Each jaw of our pneumatic gripper slides on a toothed shaft and a plain one. This note is for the plain one; 1,200 a year.

Zero is the end in the jaw, with the jaws shut. Opening moves the shaft 12.7 mm toward its jaw.

The jaw's seat is a slot 5 mm deep and 9.52 mm wide, with a little float along it. An M5 screw comes through the jaw, reaches 8 mm into the shaft and is tightened to 3 N m. The slot can't stop the shaft turning. The only other access is at the free end, through a 10.1 mm hole in the opposite jaw, whose outer face is at 88.5.

Two bronze bushes of 9.525 mm bore lie at 11.5 to 21.0 and 56.0 to 65.5. Wiper lips, 9.2 mm free, lie at 7.5 and 69.5 and must always touch full round.

Bending reaches 5 N m if this shaft takes it all. Expect chips and oil mist.

Wear in the bushes and damp chips point to a hard stainless steel, so the shaft is turned from 420, hardened and centreless ground to 9.49 mm. The jaw end is left soft for its M5 thread.

That tapped end is also the weakest section. Round a 5 mm hole the shaft has 77 mm³, so 5 N m gives 65 MPa.

The screw would spin the shaft in its slot. A 4 mm hexagon socket, 4 mm deep, is therefore broached into the free end, where a key reaches it through the opposite jaw. Flats on the outside would have to pass a wiper and a bush.

With the jaws open the far wiper's lip stands at 82.2 mm. The shaft is 84 mm long and its end cone takes 1.4 mm, so the lip still runs on full round. The 20 degree cones at both ends spread the wipers gently during assembly.

The model, in FreeCAD:

```python
"""Guide shaft."""

import math
import FreeCAD as App
import Part
from FreeCAD import Vector

HOLE_LEAD_IN = 0.2  # mouths of the tapped hole and the socket
RAMP_ANGLE, RAMP_H = 20, 0.5  # every edge that a seal or wiper passes is a ramp; its height on the shaft
RAMP_SLOPE = math.tan(math.radians(RAMP_ANGLE))
PITCH = {2.5: 0.45, 3: 0.5, 4: 0.7, 5: 0.8}
TAP_CLEAR = 2  # pitches of drilled hole under a thread
SOCKET_PILOT, SOCKET_CLEAR = 0.1, 1  # a hexagon socket's hole: over its flats, and under it
DRILL_POINT = 118
SHAFT_NOMINAL, SHAFT_PLAY = 9.525, 0.035  # 3/8 inch; the play is that in a bush as pressed in and sized
SHAFT_D = SHAFT_NOMINAL - SHAFT_PLAY
SHAFT_L = 84  # still fills the far wiper when open
SHAFT_SCREW = 5
SHAFT_THREAD_L = 9.5
GUIDE_SOCKET = (4, 4)  # hexagon in the guide shaft's free end, across and deep: a key holds it there against its screw
INNER_FACE = App.Placement(Vector(0, 0, -SHAFT_L), App.Rotation(Vector(1, 0, 0), 180))


def tap_drill(d):
    return d - PITCH[d]


def point_length(d):
    return d / 2 / math.tan(math.radians(DRILL_POINT / 2))


def bored(d, depth, lead_in=0):
    """A flat-bottomed hole down from the origin."""
    hole = Part.makeCylinder(d / 2, depth, Vector(0, 0, -depth))
    if lead_in:
        hole = hole.fuse(Part.makeCone(d / 2, d / 2 + lead_in, lead_in, Vector(0, 0, -lead_in)))
    return hole


def drilled(d, depth, lead_in=0):
    """A blind hole that ends in the drill's point."""
    point = point_length(d)
    return bored(d, depth, lead_in).fuse(Part.makeCone(0, d / 2, point, Vector(0, 0, -depth - point)))


def tapped(d, length):
    return drilled(tap_drill(d), length + TAP_CLEAR * PITCH[d]).fuse(bored(d, length, HOLE_LEAD_IN))


def broached(face, across, depth):
    """A hexagon socket in a face, with room for its chips."""
    hole = drilled(across + SOCKET_PILOT, depth + SOCKET_CLEAR, HOLE_LEAD_IN)
    corner = across / 2 / math.cos(math.radians(30))
    points = [
        Vector(corner * math.cos(math.radians(60 * i)), corner * math.sin(math.radians(60 * i)), -depth)
        for i in range(6)
    ]
    hexagon = Part.Face(Part.makePolygon(points + points[:1]))
    socket = hole.fuse(hexagon.extrude(Vector(0, 0, depth)))
    return socket.transformed(face.toMatrix())


def plain_shaft():
    """The end that sits in the jaw lies on z = 0; the shaft runs to -z, so a place at 11.5 in the brief is z = -11.5."""
    r = SHAFT_D / 2
    ramp_l = RAMP_H / RAMP_SLOPE
    shaft = Part.makeCylinder(r, SHAFT_L - 2 * ramp_l, Vector(0, 0, ramp_l - SHAFT_L))
    shaft = shaft.fuse([
        Part.makeCone(r, r - RAMP_H, ramp_l, Vector(0, 0, -ramp_l)),
        Part.makeCone(r - RAMP_H, r, ramp_l, Vector(0, 0, -SHAFT_L)),
    ])
    return shaft.cut(tapped(SHAFT_SCREW, SHAFT_THREAD_L))


result = plain_shaft().cut(broached(INNER_FACE, *GUIDE_SOCKET))
Part.show(result)
```
